A 6 mm belt joins a slider's screw to a motor lying 54 mm to its side, and this case encloses it and carries the motor against 75 N of belt pull. Measured from the screw's axis and the bearing housing's rear face: the housing has M3 threads 15.5 to each side, 16 above and below, a 3 mm dowel 23.5 toward the motor and 11.5 below, and a round retainer, 36 across, standing 3.6 out; pulleys up to 30 across end 18.3 out. The motor's 42 mm square flange faces the case 3.5 out, with M3 threads 16.5 from the motor's axis toward the screw, 8 up and down, and 15.5 away, 10.5 up and down; it slides 1.5 inward and 0.8 outward, and a 26 mm pulley passes through with the motor, to run with its teeth from 10.5 out and only its 20 mm hub in the case's opening. A lid takes M2.5 screws 24 beyond the screw and 72 toward the motor, 18.5 up and down; the machine plate lies 23.5 below, and 5,000 are made a year.

This is a shallow box with walls of about 3 mm and a 3.5 mm floor, die-cast in A380 and open toward the lid, so that the die draws straight. At the rim it measures 106 x 46.5, which keeps it 0.25 mm above the machine plate.

The floor steps back 5.5 mm on the motor side. Two pads, 2 mm high, rise from it to meet the flange, so only they need milling flat, and the flange slides on them. Four slots, 3.4 wide, give it the 1.5 mm inward to free the belt and 0.8 mm outward to tension it.

The opening for the motor is 27 mm, 0.5 mm clear all round a 26 mm pulley when the motor stands 54 mm from the screw, so the flange is set there before the pulley goes in or out. The 20 mm hub that stays in the opening has 3.5 mm all round, enough for the motor to slide. Over the screw, a 36 mm bore fits the retainer's rim and centres the case, and the dowel stops it turning under the motor's torque. Housing face, pads, bore and slots are machined in one holding, which keeps the two shafts parallel. Columns in the corners take the lid's screws, 6 mm deep.

The model, in build123d:

```python
"""Belt case. x = 0 lies on the housing's rear face and z = 0 on the machine plate; the screw's axis is at y = 0, z = 23.5, and the motor lies toward -Y."""

from math import radians, tan
from build123d import *

axis_z = 23.5  # screw and motor
body_width = 58
port_y = 23.5
port_z = (6, 18)
end_dowels = [(s * port_y, sum(port_z) / 2) for s in (1, -1)]  # the housing's dowel places, of which the case uses the one toward the motor
outer_draft, inner_draft, deep_draft, floor_r, cast_stock = 1, 3, 2.5, 0.6, 0.4
case_length, case_width, case_height = 19.5, 106, 46.5
case_step, case_wall, case_floor = 5.5, 3, 3.5
case_corner_r = (2.5, 4)  # screw side, motor side
pad_height, pad_gap, pad_width, pad_tall = 2, 20, 45, 43
case_screw_y = 15.5
case_screws = [(s * case_screw_y, axis_z + t * 16) for s in (1, -1) for t in (1, -1)]
case_dowel = end_dowels[1]
dowel_d = 3
cover_screws = [(y, axis_z + t * 18.5) for y in (24, -72) for t in (1, -1)]
case_inset = case_length * tan(radians(outer_draft))
motor_y = -54
flange_screws = [(y, s * z) for y, z in ((16.5, 8), (-15.5, 10.5)) for s in (1, -1)]  # about the motor's axis, their heads clear of the belt
slack_travel, take_up = 1.5, 0.8  # the motor slides in to free the belt, and out to tension it
pulley_gate = 27
pad_relief = 28
retainer_d = 36
clearance = {2.5: 2.9, 3: 3.4}
tap_drill = {2.5: 2.05, 3: 2.5, 4: 3.3, 5: 4.2}
pitches = {2.5: 0.45, 3: 0.5, 4: 0.7, 5: 0.8}
lead_in = 0.3
thread_depth = 6  # of the small screws in the castings


def outline(points, plane=Plane.XY):
    """A face through (u, v) or (u, v, corner radius)."""
    with BuildSketch() as shape:
        Polygon(*[p[:2] for p in points], align=None)
        for p in points:
            if len(p) > 2:
                fillet(shape.vertices().sort_by_distance((*p[:2], 0))[0], p[2])
    return plane * shape.sketch


def drafted(sketch, amount, angle, edge_r=0):
    """A prism that narrows from its sketch by the draft angle; edge_r rounds its far end."""
    base = sketch.faces()[0]
    way = base.normal_at() * (1 if amount > 0 else -1)
    with BuildPart() as prism:
        extrude(sketch, amount)
        sides = [f for f in prism.faces() if abs(f.normal_at().dot(way)) < 0.5]
        draft(sides, Plane(base.center(), z_dir=way), angle)
        if edge_r:
            fillet(prism.faces().sort_by(Axis((0, 0, 0), way))[-1].edges(), edge_r)
    return prism.part


def turned(points):
    """A solid of revolution about Z through (radius, z)."""
    with BuildPart() as solid:
        revolve(outline(points, Plane.XZ), Axis.Z)
    return solid.part


def hole(d, depth, point=True, mouth=lead_in):
    """A hole from z = 0 down, with a lead-in and the drill's point."""
    r = d / 2
    top = [(r + mouth, 0), (r, -mouth)] if mouth else [(r, 0)]
    return turned([(0, 0), *top, (r, -depth), (0, -depth - (r * tan(radians(20)) if point else 0))])


def drill_depth(d, depth):
    return depth + 2 * pitches[d]


def tapped(d, depth):
    """A blind thread from z = 0 down, with its tap drill running on."""
    r, core, floor = d / 2, tap_drill[d] / 2, drill_depth(d, depth)
    return turned([(0, 0), (r, 0), (r, -depth), (core, -depth), (core, -floor), (0, -floor - core * tan(radians(20)))])


def facing(way, x, y=0, z=0):
    """A place whose Z axis points along +X (way 1) or -X (way -1)."""
    return Location(Plane((x, y, z), x_dir=(0, way, 0), z_dir=(way, 0, 0)))


def on_face(way, x, spots):
    return [facing(way, x, y, z) for y, z in spots]


def case_corners():
    near, far, half = body_width / 2, body_width / 2 - case_width, case_height / 2
    return [(near, axis_z - half, case_corner_r[0]), (near, axis_z + half, case_corner_r[0]), (far, axis_z + half, case_corner_r[1]), (far, axis_z - half, case_corner_r[1])]


def case_room():
    """The inside of the belt case with its two openings, open to the rear."""
    rear, boss = Plane.YZ.offset(case_length + cast_stock), 3.4
    near, far, half = body_width / 2 - case_wall, body_width / 2 - case_width + case_wall - 0.5, case_height / 2 - case_wall
    (a, high), (b, _) = cover_screws[0], cover_screws[2]
    high -= axis_z + boss
    upper = [(near, high, 1), (a - boss, high, boss), (a - boss, half, 1), (b + boss, half, 1), (b + boss, high, boss), (far, high, 1)]
    deep = [(a - boss, half, 1), (-body_width / 2 + case_wall + 0.5, half, 2)]
    with BuildPart() as room:
        for corners, floor in ((upper, case_step + case_floor), (upper[:2] + deep, case_floor)):
            add(drafted(outline([(y, axis_z + z, r) for y, z, r in corners] + [(y, axis_z - z, r) for y, z, r in reversed(corners)], rear), floor - case_length - cast_stock, deep_draft, floor_r))
        with Locations(facing(1, -cast_stock, 0, axis_z)):
            Cone(retainer_d / 2 - 0.6, retainer_d / 2 - 0.35, case_floor + cast_stock, align=(Align.CENTER, Align.CENTER, Align.MIN))
        with BuildSketch(Plane.YZ.offset(case_step + case_floor), mode=Mode.PRIVATE) as gate:
            with Locations((motor_y, axis_z)):
                Circle(pulley_gate / 2 + 0.25)
        add(drafted(gate.sketch, -case_floor, 4))
    return room.part


def case_casting():
    """x = 0 lies on the drive housing; that face, the rim and the two motor pads carry stock."""
    side = body_width / 2 - case_inset
    with BuildSketch() as pads:
        with Locations((motor_y + 0.5, axis_z)):
            Rectangle(pad_width, pad_tall)
            Rectangle(pad_gap, pad_tall, mode=Mode.SUBTRACT)
        fillet(pads.vertices().group_by(Axis.X)[0] + pads.vertices().group_by(Axis.X)[-1], 3)
        fillet(pads.vertices().filter_by(lambda v: abs(abs(v.X - motor_y - 0.5) - pad_gap / 2) < 0.01), 1.5)
        with Locations((motor_y, axis_z)):
            Circle(pad_relief / 2, mode=Mode.SUBTRACT)
    with BuildPart() as case:
        add(drafted(outline(case_corners(), Plane.YZ.offset(case_length + cast_stock)), -case_length - 2 * cast_stock, outer_draft))
        extrude(outline([(case_step, -side - 0.1), (-1, -side + 0.1), (-1, -case_width), (case_step, -case_width)]), 2 * axis_z, mode=Mode.SUBTRACT)
        for pad in pads.faces():
            add(drafted(Plane.YZ.offset(case_step) * pad, -pad_height - cast_stock, inner_draft))
        add(case_room(), mode=Mode.SUBTRACT)
    return case.part


with BuildPart() as case:
    add(case_casting())
    split(bisect_by=Plane.YZ.offset(case_length), keep=Keep.BOTTOM)
    split(bisect_by=Plane.YZ, keep=Keep.TOP)
    with BuildSketch(Plane.YZ.offset(case_step - pad_height)):
        with Locations((motor_y, axis_z)):
            Rectangle(pad_width + 3, case_height)
    extrude(amount=-1, mode=Mode.SUBTRACT)
    with Locations(facing(-1, 0, 0, axis_z)):
        add(hole(retainer_d, case_floor + 0.5, point=False, mouth=0.4), mode=Mode.SUBTRACT)
    with Locations(on_face(-1, 0, case_screws)):
        Hole(clearance[3] / 2, case_floor + 0.5)
    with Locations(facing(-1, 0, *case_dowel)):
        Hole(dowel_d / 2, case_floor + 0.5)
    with BuildSketch(Plane.YZ):
        with Locations([(motor_y + y + (slack_travel - take_up) / 2, axis_z + z) for y, z in flange_screws]):
            SlotCenterToCenter(slack_travel + take_up, clearance[3])
    extrude(amount=case_step + case_floor + 0.5, mode=Mode.SUBTRACT)
    with Locations(on_face(1, case_length, cover_screws)):
        add(tapped(2.5, thread_depth), mode=Mode.SUBTRACT)

result = case.part
```
